At each joint of a drone's three-piece wing, both sides end in a thin rib that needs stiffening from inside. Sizes are from the leading edge and the chord plane. The section has a chord of 314, with 33 above and 14 below the plane at 30% of it, in the NACA four-digit thickness form; the skins are 1 mm.

These cross the piece:
- a joiner's sleeve, 8 × 30, its rear face at 102.5 and its middle 9 up
- a 12 mm pin at (18, 5.5)
- an 8 mm pin at (225, 6)
- a 16 mm connector at (140, 8.5)

The 8 mm pin pulls toward the joint with 560 N, through a 14 mm head or a bonded block. An aileron turns about a line at 252.6, its nose 3 behind that. Leads cross the joint only through the connector; the thin rib has openings for these four parts and no others. Four per aircraft, 1,200 a year.

The rib needs depth where the pins push and pull, and a surface to bond to. I cut this backing from 6 mm plywood by laser, so that every opening comes from one program and lines up with its neighbours.

The edge follows the skins' inner faces, less a thin glue line, from the leading edge to about 249. It stops 4 short of the aileron's hinge line.

The sleeve gets a slot 8.2 × 30.2, and the pins and the connector get holes 0.2 over size. The sleeve can then be glued to the slot's walls as well as to the spar. Under the 14 mm head, 560 N presses 5.5 MPa on the wood. To tear through, it would have to shear π × 14 × 6 = 264 mm², at 2.1 MPa.

Two more round holes, 29 across at 56 and 22 across at 183, save weight; the thin rib closes them at the joint, so they pass no leads. They lie halfway between the skins and leave over 6 of wood to each.

The part in FreeCAD (millimetres):

```python
"""Joint doubler."""

import math
import FreeCAD as App
import Part
from FreeCAD import Vector

WING_WALL = 1.0
DRAFT = math.tan(math.radians(3.5))  # a slight ridge along each seam
LAP = 0.5
GLUE = 0.12
PLAY = 0.2
STUD_D = 8
HALF_SPAN = 1550
JOINT_X = 500
TIP_X = 1420
CHORD, TIP_CHORD, UPPER, LOWER, EDGE, CREST = 315, 255, 33, 14, 1.5, 0.3
RIB_T = 3
DOUBLER_T = 6
SPAR_BACK = 102.5
BLADE_Z = 9
SLEEVE = (200, 30, 8)
FRONT_PIN = (18, 5.5, 12)
REAR_PIN = (225, 6, STUD_D)
WING_PLUG = (140, 8.5)
PLUG_D = 16
AILERON_CHORD = 62
HINGE_GAP = 4
SIDES = (1, -1)


def hole(d, x, y):
    return Part.makeCylinder(d / 2, 2 * DOUBLER_T, Vector(x, y, -DOUBLER_T))


def window(x0, x1, y0, y1):
    return Part.makeBox(x1 - x0, y1 - y0, 2 * DOUBLER_T, Vector(x0, y0, -DOUBLER_T))


def naca(u):
    return 2.969 * math.sqrt(u) - 1.26 * u - 3.516 * u ** 2 + 2.843 * u ** 3 - 1.036 * u ** 4


def with_tip(x, start, end, lead, chord, upper, lower):
    """Leading edge, chord and both heights, drawn in to a round tip from start on."""
    t = max(abs(x) - start, 0) / (end + 4 - start)
    wide, high = (1 - t ** 2.4) ** (1 / 2.4), math.sqrt(1 - t * t)
    return lead + 0.55 * chord * (1 - wide), chord * wide, upper * high, lower * high


def outer_row(x):
    size = 1 - (1 - TIP_CHORD / CHORD) * (x - JOINT_X) / (TIP_X - JOINT_X)
    return with_tip(x, TIP_X, HALF_SPAN, CREST * CHORD * (1 - size), CHORD * size, UPPER * size, LOWER * size)


def foil(row, x, side, inset):
    """Leading edge, chord and height of the upper (1) or lower (-1) half at x, that far under the skin."""
    here, near = ([lead, lead + chord, upper if side > 0 else lower] for lead, chord, upper, lower in (row(x), row(x - 0.1)))
    lead, trail, high = (a + s * inset * math.hypot(1, (a - b) * 10) for a, b, s in zip(here, near, (1, -1, -1)))
    return lead, trail + 0.8 * inset - lead, high


def foil_z(row, x, y, side, inset=0):
    lead, chord, high = foil(row, x, side, inset)
    u = min(max((y - lead) / chord, 0), 1)
    base = -LAP if u < CREST else EDGE - inset
    return side * (base + (high - base) * naca(u))


def foil_points(row, x, side, inset):
    lead, chord, _ = foil(row, x, side, inset)
    shares = [CREST * (k / 6) ** 2 for k in range(7)] + [CREST + (1 - CREST) * k / 7 for k in range(1, 8)]
    return [(lead + chord * u, foil_z(row, x, lead + chord * u, side, inset)) for u in shares]


def spline(points, start, end):
    """A smooth cubic through the points, one unit of parameter apart, with these end derivatives."""
    rows = [(start, 0)]
    for before, after in zip(points[:-2], points[2:]):
        value, factor = rows[-1]
        share = 1 / (4 - factor)
        rows.append((((after - before) * 3 - value) * share, share))
    slopes = [end]
    for value, factor in reversed(rows):
        slopes = [value - slopes[0] * factor] + slopes

    poles = []
    for point, slope in zip(points, slopes):
        poles += [point - slope / 3, point + slope / 3]
    poles[0], poles[-1] = points[0], points[-1]
    mults = [4] + [2] * (len(points) - 2) + [4]
    curve = Part.BSplineCurve()
    curve.buildFromPolesMultsKnots(poles, mults, [float(k) for k in range(len(points))], False, 3)
    return curve.toShape()


def foil_curve(points, side):
    rise = (points[1] - points[0]).Length
    up = Vector(DRAFT, side, 0) * rise
    return spline(points, up, points[-1] - points[-2])


def rib_outline(row, x, inset):
    """The section at x, with the chord along X and the height along Y."""
    upper, lower = ([Vector(y, z * (k > 0), 0) for k, (y, z) in enumerate(foil_points(row, x, s, inset))] for s in SIDES)
    wire = Part.Wire([foil_curve(upper, 1), Part.LineSegment(upper[-1], lower[-1]).toShape(), foil_curve(lower, -1)])
    return Part.Face(wire)


def hinge_y(x):
    lead, chord, _, _ = outer_row(x)
    return lead + chord - AILERON_CHORD


CHANNEL_DEPTH = SLEEVE[2] + PLAY / 2


def plate(outline, thickness):
    """A flat piece, its middle plane at z = 0."""
    return outline.extrude(Vector(0, 0, thickness)).translated(Vector(0, 0, -thickness / 2))


SPAR_ROOT_X = JOINT_X + RIB_T + DOUBLER_T
SOCKET_Z = (BLADE_Z - (SLEEVE[1] + PLAY) / 2, BLADE_Z + (SLEEVE[1] + PLAY) / 2)


def joint_holes():
    channel = window(SPAR_BACK - CHANNEL_DEPTH, SPAR_BACK + PLAY / 2, *SOCKET_Z)
    return [channel] + [hole(d + PLAY, y, z) for y, z, d in (FRONT_PIN, REAR_PIN, (*WING_PLUG, PLUG_D))]


def lighten(row, x, *ys):
    """Round holes that save weight, halfway between the skins."""
    cuts = []
    for y in ys:
        top, bottom = (foil_z(row, x, y, s) for s in SIDES)
        cuts.append(hole(round(top - bottom - 15), y, (top + bottom) / 2))
    return cuts


doubler = plate(rib_outline(outer_row, SPAR_ROOT_X, WING_WALL + GLUE / 2), DOUBLER_T)
doubler = doubler.common(window(-1, hinge_y(SPAR_ROOT_X) - HINGE_GAP, -50, 50))

result = doubler.cut(joint_holes() + lighten(outer_row, SPAR_ROOT_X, 56, 183))
Part.show(result)
```
